A hand-sized robot has one slide switch, its only stop. It needs a stand at the rear of the deck, which also takes the pull off the soldered wires.

Datum: an M2 hole in the deck's top face, the one free hole with a nut held below; X forward, Y left, Z up, in mm.

- Switch: underside of the flange at Z 15.5, centred at X -11.3. It has M2 holes at Y ±7.5. The body below is 10.4 long in Y, 5.6 wide and 5 deep, with solder lugs under it.
- A thumb pushes the knob along Y with 2 N, at up to Z 20.
- The straight rear edge of a fixed bridge, 4 high, crosses the deck at X 5.5.
- An open hole, 2.4 across, goes through the deck at X -5, Y 0.
- A plug hangs ahead of X -3, above Z 5.
- Pump motors stand outside Y ±22.
- Five wires, each 0.9 in diameter, cross behind the stand near the deck and must be anchored to it with a 1.8 wide cable tie.

Make 5 a year for indoor use.

With a single screw, the stand needs something else to stop it turning under the thumb. I bring the front edge of its foot to 0.3 mm from the bridge, so it can turn only about 2.5° before the two touch.

It is printed in PETG, standing on its foot, with supports under the two overhanging tabs. The foot is 22 mm wide and 3 mm thick. Two posts, each 5.6 × 4 mm, stand 10.8 mm apart and carry tabs to the rear. The switch body drops between the tabs with 0.4 mm to spare. A 2 N push, 17 mm above the foot, puts about 0.8 MPa on their roots. Pockets under the tabs keep the M2 nuts from turning.

The wires are tied to a bar in the middle of the foot's rear edge, 3 × 1.9 mm with its front corners rounded. The slot round it is 2.4 mm wide for the 1.8 mm tie, and a ramp leads the tie's tail out under the bar. The ramp ends over the deck's open hole at X -5, where the tail can catch, so its tip must be curled rearward before it goes in.

The model, in FreeCAD:

```python
"""Switch holder. Foot with two posts; its front edge ends 0.3 short of the bridge, which keeps it from turning far on its one screw.

The brief's datum lies at X -5, Y 0, Z 8 here.
"""

import math
import FreeCAD as App
import Part
from FreeCAD import Vector

M2_FLATS, M2_HOLE = 4, 2.4
POCKET_PLAY, POCKET_DEPTH = 0.1, 1.5  # the nuts are drawn into these pockets, which keep them from turning
PLATE_LOW, PLATE_T = 5.5, 2.5
DECK = PLATE_LOW + PLATE_T
GRID = 5
BRIDGE_X = 0.5
SWITCH_X, SWITCH_Z, SWITCH_HOLES = -16.3, 23.5, 15
HOLDER_SCREW_X, HOLDER_PLAY = -GRID, 0.3
HOLDER_W, HOLDER_T, HOLDER_GAP = 22, 3, 10.8
POST_X, POST_T, TAB_L, TAB_T = -13.3, 4, 6.5, 3.4
ANCHOR_W, ANCHOR_H, ANCHOR_R, ANCHOR_RAMP = 3, 1.9, 0.5, 60  # a bar in the foot's rear edge, for the cable tie
STRAP_W = 1.8
STRAP_T = 0.8
STRAP_PLAY = 0.3
ANCHOR_Z = DECK + HOLDER_T - ANCHOR_H / 2


def side_prism(points, y, width):
    """A prism centred on that Y, from a profile of X and Z."""
    corners = [Vector(x, y - width / 2, z) for x, z in points]
    return Part.Face(Part.makePolygon(corners + corners[:1])).extrude(Vector(0, width, 0))


def nut_pocket(flats, turn=0):
    radius = (flats + POCKET_PLAY) / 2 / math.cos(math.radians(30))
    angles = [math.radians(turn + 60 * i) for i in range(6)]
    corners = [Vector(radius * math.cos(a), radius * math.sin(a), 0) for a in angles]
    return Part.Face(Part.makePolygon(corners + corners[:1])).extrude(Vector(0, 0, POCKET_DEPTH))


post_front, tab_rear = POST_X + POST_T, POST_X - TAB_L
post_w = (HOLDER_W - HOLDER_GAP) / 2

foot_front = BRIDGE_X - HOLDER_PLAY
foot = Part.makeBox(foot_front - POST_X, HOLDER_W, HOLDER_T, Vector(POST_X, -HOLDER_W / 2, DECK))
foot = foot.makeFillet(4, [e for e in foot.Edges
                           if e.CenterOfMass.x > foot_front - 0.01 and abs(e.CenterOfMass.y) > 1])

# the tie goes down in front of the bar, and a ramp leads its tail out under it
slot_w = STRAP_W + 2 * STRAP_PLAY
ramp = POST_X + ANCHOR_W + STRAP_T / 2
slot = side_prism([(POST_X, DECK), (ramp, DECK),
                   (ramp + HOLDER_T / math.tan(math.radians(ANCHOR_RAMP)), DECK + HOLDER_T),
                   (POST_X, DECK + HOLDER_T)], 0, slot_w)
bar = Part.makeBox(ANCHOR_W, slot_w, ANCHOR_H, Vector(POST_X, -slot_w / 2, ANCHOR_Z - ANCHOR_H / 2))
bar = bar.makeFillet(ANCHOR_R, [e for e in bar.Edges
                                if e.CenterOfMass.x > POST_X + ANCHOR_W - 0.01 and abs(e.CenterOfMass.y) < 0.01])

posts = []
for side in (-1, 1):
    post = side_prism([(POST_X, DECK + HOLDER_T), (post_front + 1.5, DECK + HOLDER_T),
                       (post_front, DECK + HOLDER_T + 1.5), (post_front, SWITCH_Z), (tab_rear, SWITCH_Z),
                       (tab_rear, SWITCH_Z - TAB_T), (POST_X, SWITCH_Z - TAB_T)],
                      side * (HOLDER_GAP + post_w) / 2, post_w)
    posts.append(post.makeFillet(3, [e for e in post.Edges
                                     if e.CenterOfMass.x > post_front - 0.01 and e.CenterOfMass.z > SWITCH_Z - 0.01]))

holder = foot.cut(slot).multiFuse([bar] + posts).removeSplitter()

for side in (-1, 1):
    seat = Vector(SWITCH_X, side * SWITCH_HOLES / 2, SWITCH_Z - TAB_T)
    holder = holder.cut(Part.makeCylinder(M2_HOLE / 2, TAB_T, seat))
    # a corner toward the switch, so that all six flats stand
    holder = holder.cut(nut_pocket(M2_FLATS, 30).translated(seat))
holder = holder.cut(Part.makeCylinder(M2_HOLE / 2, HOLDER_T, Vector(HOLDER_SCREW_X, 0, DECK)))

result = holder.removeSplitter()
Part.show(result)
```
